- Leads from the plus plate of a drive's DC link to a terminal at the front, for plants that feed the drive with direct current: 480 A at up to 679 V.
- Datum: the lower cable bolt, on the front face of the insulator that carries the bar; y to the rear, z up.
- Cables: M12 lugs at z 0 and z 40, two cores of 150 mm². A steel nut bar behind them is held by an M4 screw from the rear at z 20.
- Insulator: M8 thread at z 82.
- Plus plate: front face at y 84.5, M10 thread at z 151.
- Neighbouring bars: edges at x ±28. Earthed steel: top at z 114, from y 40 rearward. Both need 5.5 of air.
- Dry bay air with a little dust, 40 °C outside.
- One in each of 2,000 drives a year.

The terminal and the plus plate lie 84.5 mm apart in depth, so the bar makes one step: up past the insulator, back over the earthed steel, and up again along the plate. Two bends in a 40 x 5 mm copper strip do this. It is laser-cut with its holes, bent and tinned.

The full section carries 480 / 200 = 2.4 A/mm². The weakest place is beside a 13.5 mm lug hole, with 132 mm² and 3.6 A/mm² if all the current passed there. A width of 40 mm leaves 8 mm to the bars on both sides; 45 mm would leave 5.5 mm and no tolerance.

The level part runs 8 mm above the earthed steel. That is low enough for the M10 bolt's washer to lie flat on the upright foot, clear of the bend.

Between the lug holes is an M4 thread for the nut bar's screw. It keeps the nuts in place, and the electrician needs only one spanner.

CAD program (OpenSCAD, mm):

```openscad
// Plus DC bar, drawn where it stands in the drive: the brief's datum,
// the lower cable bolt, is at x -24, y -270, z 150.

$fn = 96;
eps = 0.01;

SHEET = 2;
BAR_W = 40;  // copper bars
BAR_T = 5;
CLEAR_8 = 9;
CLEAR_10 = 11;
CLEAR_12 = 13.5;
THREAD_D = 4;
GROOVE_REAR = -232;
BAY_REAR = GROOVE_REAR + SHEET;
DECK_Y = -130;
SINK_STOP_T = 2;
SINK_T = 20;
SINK_Y = DECK_Y - SINK_STOP_T - SINK_T;
IGBT_H = 30.5;
BUS_T = 3;
PLUS_Y = SINK_Y - IGBT_H;  // the rear face of the plate
TERMINAL_PITCH = 48;
TERMINAL_X = [for (k = [0:7]) (k - 3.5) * TERMINAL_PITCH];  // L1, L2, L3, plus, minus, U, V, W
BAR_END = 130;
LUG_Z = [BAR_END + 20, BAR_END + 60];  // the cable bolts, 40 apart
NUT_BAR_Z = (LUG_Z[0] + LUG_Z[1]) / 2;
INSULATOR_Z = 232;
INSULATOR_H = 40;
MAINS_Y = BAY_REAR - INSULATOR_H;  // the rear faces of the bars
DC_STEP_Z = 272;
DC_BOLT_Z = 301;
LAP = 15;

x = TERMINAL_X[3];
foot = PLUS_Y - BUS_T;

function unit(v) = v / norm(v);
function left_of(v) = [-v[1], v[0]];

// The arc at a corner between the directions a and b, on the line at a distance
// side to the left of the path. The inner radius of the bend is t.
function bend(corner, a, b, side, t) =
    let (
        angle = atan2(cross(a, b), a * b),
        turn = sign(angle),
        radius = t + (turn > 0 ? t : 0),
        setback = radius * tan(abs(angle) / 2),
        centre = corner - a * setback + left_of(a) * turn * radius,
        steps = ceil($fn * abs(angle) / 360)
    )
    [for (i = [0:steps])
        let (q = angle * i / steps)
        centre - (left_of(a) * cos(q) - a * sin(q)) * (turn * radius - side)];

// One edge of a bent sheet, beside the path.
function edge(path, side, t) =
    let (
        n = len(path),
        ways = [for (k = [0:n - 2]) unit(path[k + 1] - path[k])]
    )
    [
        path[0] + left_of(ways[0]) * side,
        for (k = [1:n - 2]) each bend(path[k], ways[k - 1], ways[k], side, t),
        path[n - 1] + left_of(ways[n - 2]) * side
    ];

// The section of a bent sheet, which lies to the left of the path.
module fold(t, path) {
    near = edge(path, 0, t);
    far = edge(path, t, t);
    polygon(concat(near, [for (i = [len(far) - 1:-1:0]) far[i]]));
}

module bent_bar(x, path) {
    translate([x - BAR_W / 2, 0, 0])
        rotate([90, 0, 90])
            linear_extrude(BAR_W)
                fold(BAR_T, path);
}

module bar_hole(y, d, x, z) {
    translate([x, y + eps, z])
        rotate([90, 0, 0])
            cylinder(d = d, h = BAR_T + 2 * eps);
}

module terminal_holes(x) {
    for (z = LUG_Z)
        bar_hole(MAINS_Y, CLEAR_12, x, z);
    bar_hole(MAINS_Y, CLEAR_8, x, INSULATOR_Z);
    bar_hole(MAINS_Y, THREAD_D, x, NUT_BAR_Z);
}

difference() {
    bent_bar(x, [
        [MAINS_Y, BAR_END],
        [MAINS_Y, DC_STEP_Z],
        [foot, DC_STEP_Z],
        [foot, DC_BOLT_Z + LAP]
    ]);
    terminal_holes(x);
    bar_hole(foot, CLEAR_10, x, DC_BOLT_Z);
}
```
